Cables enter a robot's hollow shoulder shaft right beside its turning bolt heads, and would be chafed through. Design a guard that stands still over the heads and leads the cables in.

Heights are from the gearbox's face, a ring 164 mm outside and 140 mm inside, with three M4 threads on a 153 mm circle. The shaft ends at height 11 and has a 55 mm bore. Eight M12 hexagon heads on a 78 mm circle reach from 11 to 18.5 and, over their corners, 99 mm across. A 120 mm ring and its circlip turn with the shaft, up to height 6.

The cables, up to 7 mm thick, come in from one side and bend down into the shaft. A cover lies above, its inside at about height 30 on the shaft's axis. Some oil mist; the shaft swings back and forth through 210°. 1,000 a year.

The guard has to pass between turning steel and moving cables, so it wants a thin, smooth shell. PA6 slides well against cable sheaths and stands oil, and one injection moulding makes flange, dome and funnel together.

The wall is 2 mm throughout. The dome is 22 mm high, which leaves 1.5 mm over the bolt heads and still lets a 7 mm cable pass under the cover. At its foot it is 128 mm inside, 4 mm clear of the turning ring all round.

In the middle a tube with a 47 mm bore runs down to the gearbox's face, 11 mm into the shaft. It is 51 mm outside, so 2 mm of air remains to the turning bore, and no cable can slip between guard and shaft. Its mouth has a 6 mm radius where the cables bend. The cables also rub over its lower end as they twist with the shaft, and with a square inner edge there the guard would itself chafe them. So that edge has a 1.5 mm radius, which the 2 mm wall has room for. The mould's halves meet in the bore where this radius begins, and any flash there must be trimmed off. A flat flange with three 4.5 mm holes holds it to the gearbox.

CAD program (FreeCAD, mm):

```python
"""Harness guard. Stands still over the turning bolts of axis 2, and leads the harness into the hollow shaft. The gearbox's face lies at z = 77."""

import FreeCAD as App
import Part
from FreeCAD import Vector
from math import cos, radians, sin, tan

CLEAR = {3: 3.4, 4: 4.5, 5: 5.5, 6: 6.6, 8: 9, 10: 11, 12: 13.5, 20: 22}  # ISO 273
MAIN_BOSS_D = 164
MAIN_BOSS_Z = (-65, 77)
GUARD_Z, GUARD_WALL, GUARD_BORE, GUARD_PCD = 99, 2, 47, 153  # over the turning bolts of axis 2


def polar(r, angle):
    return r * cos(radians(angle)), r * sin(radians(angle))


def ring(pcd, count, first=0):
    return [polar(pcd / 2, first + 360 * k / count) for k in range(count)]


def half_section(points):
    """The section of a round piece from (diameter, z) or (diameter, z, radius); a third number rounds that corner."""
    flat = [Vector(p[0] / 2, 0, p[1]) for p in points]
    corners = []
    for given, before, here, after in zip(points, flat[-1:] + flat, flat, flat[1:] + flat[:1]):
        if len(given) == 2:
            corners.append([here])
            continue
        r = given[2]
        a, b = (before - here).normalize(), (after - here).normalize()
        half = a.getAngle(b) / 2
        middle = here + (a + b).normalize() * (r / sin(half) - r)
        corners.append([here + a * (r / tan(half)), middle, here + b * (r / tan(half))])
    edges = []
    for corner, following in zip(corners, corners[1:] + corners[:1]):
        if len(corner) == 3:
            edges.append(Part.Arc(*corner).toShape())
        edges.append(Part.LineSegment(corner[-1], following[0]).toShape())
    return Part.Face(Part.Wire(edges))


GUARD_SCREWS = ring(GUARD_PCD, 3, 15)

foot, top, t = MAIN_BOSS_Z[1], GUARD_Z, GUARD_WALL
section = half_section([(GUARD_BORE, foot, 1.5), (GUARD_BORE + 1, top, 6), (130, top, 6), (132, foot + t, 1), (MAIN_BOSS_D, foot + t), (MAIN_BOSS_D, foot), (132 - 2 * t, foot),
                        (130 - 2 * t, top - t, 6 - t), (GUARD_BORE + 1 + 2 * t, top - t, 6 - t), (GUARD_BORE + 2 * t, foot)])  # the bore is rounded at both ends, where the cables rub
guard = section.revolve(Vector(0, 0, 0), Vector(0, 0, 1), 360)
guard = guard.cut([Part.makeCylinder(CLEAR[4] / 2, t, Vector(x, y, foot)) for x, y in GUARD_SCREWS])

result = guard
Part.show(result)
```
